- Cover round a small blower at the front of a seeder, under the overhang of its seed bin.
- Datum: the seeder's centre plane (x = 0); y aft and z up from the boom's axis.
- Bin: its neck's front face is at y = -50, 52 wide, with 9 mm rounded corners. The underside rises forward from (y -50, z -168) to (-108, -116).
- Blower: 30 across on the axis y = -78, inlet on top at z = -154. It draws 3.9 L/s.
- Its duct's flange is 46.4 wide and 5 thick, on a bracket whose top is at z = -229. Two screws come up through both at x = ±19.5, y = -71, and end 7 above the flange.
- Those screws also hold the duct down against an upward push of 560 N.
- A 3 mm cross pin, glued into the duct with its front end at x = 10, y = -93, z = -170.5, must not work out.
- Splash, dust, downwash. 200 a year.

The cowl has two jobs: to let air in but keep splashes out, and to be the nut for the duct's screws.

It is a 51 mm wide, U-shaped shell with a 1.5 mm wall, open toward the bin. Its top is cut to the bin's underside with 0.8 mm to spare. Four 10 x 3 mm slots in front give only 112 mm². Most air comes from behind: the bin's rounded corners leave a slit of about 3 mm along each rear edge, some 60 mm high. Altogether the air enters at about 8 m/s, which costs the blower next to nothing, and the larger openings face away from the spray ahead.

Inside, two posts stand on the duct's flange and take the screws. Each carries 280 N. Of the 7 mm of screw in a post, about 2.6 are its point, which leaves 4.4 mm of full thread, or 280 / (3.14 x 2.9 x 4.4) = 7.0 MPa of shear, which PA12 bears easily.

The front wall passes about 4 mm ahead of the cross pin and so keeps it in. Printing suits the fitted top edge and the posts.

The part in FreeCAD (millimetres):

```python
"""Fan cowl. The round column under the bin's shoulder, with four air slots; most of the air enters behind, between its edges and the bin's neck."""

import math
import FreeCAD as App
import Part
from FreeCAD import Vector

HANGER_SEAT = 25
BIN_W = 76
NECK_W = 52
BIN_TOP, BIN_BOTTOM, BIN_Y, NECK_Y = -HANGER_SEAT, -252, (-108, 62), (-50, 48)
BIN_SHOULDER, BIN_THROAT = -116, -168
FLANGE_Z = -229
GUIDE_Y = -78
COWL_SCREWS = [(s * 19.5, -71) for s in (-1, 1)]
DUCT_FLANGE_T = 5


def outline(corners):
    """A polygon; a corner's third number is its radius."""
    points = [Vector(c[0], c[1], 0) for c in corners]
    ends, arcs = [], []
    for i, (x, y, *radius) in enumerate(corners):
        p = points[i]
        if not radius:
            ends.append((p, p))
            continue
        r = radius[0]
        back = (points[i - 1] - p).normalize()
        ahead = (points[(i + 1) % len(points)] - p).normalize()
        half_angle = back.getAngle(ahead) / 2
        reach = r / math.tan(half_angle)
        middle = p + (back + ahead).normalize() * (r / math.sin(half_angle) - r)
        start, end = p + back * reach, p + ahead * reach
        ends.append((start, end))
        arcs.append((i, Part.Arc(start, middle, end).toShape()))
    arcs = dict(arcs)
    edges = []
    for i in range(len(corners)):
        if i in arcs:
            edges.append(arcs[i])
        edges.append(Part.LineSegment(ends[i][1], ends[(i + 1) % len(ends)][0]).toShape())
    return Part.Face(Part.Wire(edges))


def both_sides(half):
    return [*half, *[(-x, *rest) for x, *rest in reversed(half)]]


def pad(size, at=(0, 0)):
    """A rectangle (width, depth, corner radius)."""
    w, d, r = size
    x, y = at
    return outline([(x - w / 2, y - d / 2, r), (x + w / 2, y - d / 2, r),
                    (x + w / 2, y + d / 2, r), (x - w / 2, y + d / 2, r)])


def prism(face, start, end):
    return face.translated(Vector(0, 0, start)).extrude(Vector(0, 0, end - start))


def bin_side(gap):
    """The bin's outline in y and z, with a gap under its shoulder and before its neck."""
    slope = (BIN_THROAT - BIN_SHOULDER) / (NECK_Y[0] - BIN_Y[0])
    drop = gap * math.hypot(1, slope)
    neck = NECK_Y[0] - gap
    throat = BIN_SHOULDER + (neck - BIN_Y[0]) * slope - drop
    return outline([(BIN_Y[0], BIN_TOP), (BIN_Y[0], BIN_SHOULDER - drop), (neck, throat, 12 - gap),
                    (neck, BIN_BOTTOM), (NECK_Y[1], BIN_BOTTOM), (NECK_Y[1], BIN_TOP)])


def slot(width, height, z):
    """A slot's face at GUIDE_Y, long in x."""
    x, r = (width - height) / 2, height / 2

    def at(px, pz):
        return Vector(px, GUIDE_Y, z + pz)

    return Part.Face(Part.Wire([
        Part.LineSegment(at(-x, -r), at(x, -r)).toShape(),
        Part.Arc(at(x, -r), at(x + r, 0), at(x, r)).toShape(),
        Part.LineSegment(at(x, r), at(-x, r)).toShape(),
        Part.Arc(at(-x, r), at(-x - r, 0), at(-x, -r)).toShape(),
    ]))


wall, half, front, foot = 1.5, NECK_W / 2 - 0.5, GUIDE_Y - 22, FLANGE_Z + DUCT_FLANGE_T
part = prism(outline(both_sides([(half, front, 22), (half, NECK_Y[0])])), FLANGE_Z, BIN_SHOULDER)
part = part.cut(prism(outline(both_sides([(half - wall, front + wall, 22 - wall), (half - wall, NECK_Y[0])])), FLANGE_Z, BIN_SHOULDER))
# Turn x, y, z into y, z, x
part = part.cut(prism(bin_side(0.8), -BIN_W, BIN_W).rotated(Vector(0, 0, 0), Vector(1, 1, 1), 120))
for x, y in COWL_SCREWS:
    part = part.fuse(prism(pad((8.5, 7, 3), (math.copysign(half - 5, x), y)), foot, foot + 10)).removeSplitter()
    part = part.cut(Part.makeCylinder(2.3 / 2, 10, Vector(x, y, foot)))
for i in range(4):
    part = part.cut(slot(10, 3, -152 + (i - 1.5) * 10).extrude(Vector(0, -30, 0)))

result = part.removeSplitter()
Part.show(result)
```
